Design the fixed wall between the two halves of a magnet coupling in a 500 m thruster: air inside, sea water at 5 MPa outside, 120 a year. Lengths run from its seat in the aluminium tail. The tail's bore is 32 mm to 8.5, then widens to 34 mm from 11 to 21. Three 6 mm strut tips enter the tail at 15 and reach a radius of 14.5 mm. The inner magnet, 25 mm in diameter, turns between 28 and 62; the outer one has a 28.9 mm bore. The propeller turns on the wall itself: a 34.05 mm bush runs from 22 to 27, and two 8 mm bushes lie between 67.7 and 78.9, with a 1.5 mm D-bored thrust ring beyond each. Thrust is up to 150 N either way.

Between the magnets there is 1.95 mm a side, for a wall and two running gaps. I give the wall 1 mm, which leaves 0.5 mm inside and 0.45 mm outside. Under 5 MPa its hoop stress is 73 MPa, and as a long tube it buckles at about 12 MPa.

The wall must be non-magnetic and live in stagnant water under a bush. Titanium grade 2 resists crevice corrosion there better than 316. The cup is turned in one piece: bored first while the bar is stiff, then the can and stem.

The spigot has an O-ring groove 5 mm from its end. A round groove 6.2 mm wide takes the strut tips, so they lock the cup at any angle. Behind it a 33.94 mm collar carries the hub's mouth. The 3 mm end disc bears a 7.9 mm stem with a groove for a retaining clip. A flat along the stem keys the thrust rings and leads water to the bushes.

CAD program (CadQuery, mm):

```python
"""Barrier cup."""

import cadquery as cq

CUP_MOUTH_R = 17
CUP_R, CUP_START, CAN_R, CAN_END, STEM_R, STEM_FLAT, CLIP_AT = 16, 224, 14, 290, 4, 3.4, 304.6
HUB_BUSH_L = 5
HUB = (246, 301.4)
COLLAR_END, STEM_END = HUB[0] + HUB_BUSH_L, CLIP_AT + 2.7
STRUT_AT = 239
STRUT_R = 66
STRUT_D = 6
STRUT_L = 51.5


def groove(r, floor, middle, width):
    """The four corners of a groove in a profile that runs toward +z."""
    return (r, middle - width / 2), (floor, middle - width / 2), (floor, middle + width / 2), (r, middle + width / 2)


def make_barrier_cup():
    """Closes the motor room between the two halves of the magnet coupling. The propeller runs on its thick collar and on its stem.
    Here z runs from the tip of the thruster's snout: the seat in the tail, the brief's zero, is at 224"""
    spigot, collar, stem = CUP_R - 0.03, CUP_MOUTH_R - 0.03, STEM_R - 0.05  # pressing the bushes in takes half of the stem's play
    *strut_groove, (_, collar_start) = groove(spigot, STRUT_R - STRUT_L, STRUT_AT, STRUT_D + 0.2)
    cup = (
        cq.Workplane("XZ")
        .polyline([
            (CAN_R - 1, CUP_START), (spigot - 0.6, CUP_START), (spigot, CUP_START + 1),
            *groove(spigot, CUP_R - 1.5, CUP_START + 5, 2.7),
            *strut_groove, (collar, collar_start),
            (collar, COLLAR_END - 0.4), (collar - 0.4, COLLAR_END), (CAN_R, COLLAR_END),
            (CAN_R, CAN_END - 1), (CAN_R - 1, CAN_END), (stem, CAN_END),
            *groove(stem, 3, CLIP_AT + 0.375, 0.75),
            (stem, STEM_END - 0.5), (stem - 0.5, STEM_END), (0, STEM_END),
            (0, CAN_END - 3), (CAN_R - 1, CAN_END - 3),
        ])
        .close()
        .revolve(360, (0, 0), (0, 1))
    )
    # keys the thrust rings and leads water through the bushes
    flat = (
        cq.Workplane("XY", origin=(STEM_FLAT, 0, CAN_END))
        .box(STEM_R, 2 * STEM_R, STEM_END - CAN_END, centered=(False, True, False))
    )
    return cup.cut(flat)


result = make_barrier_cup()
```
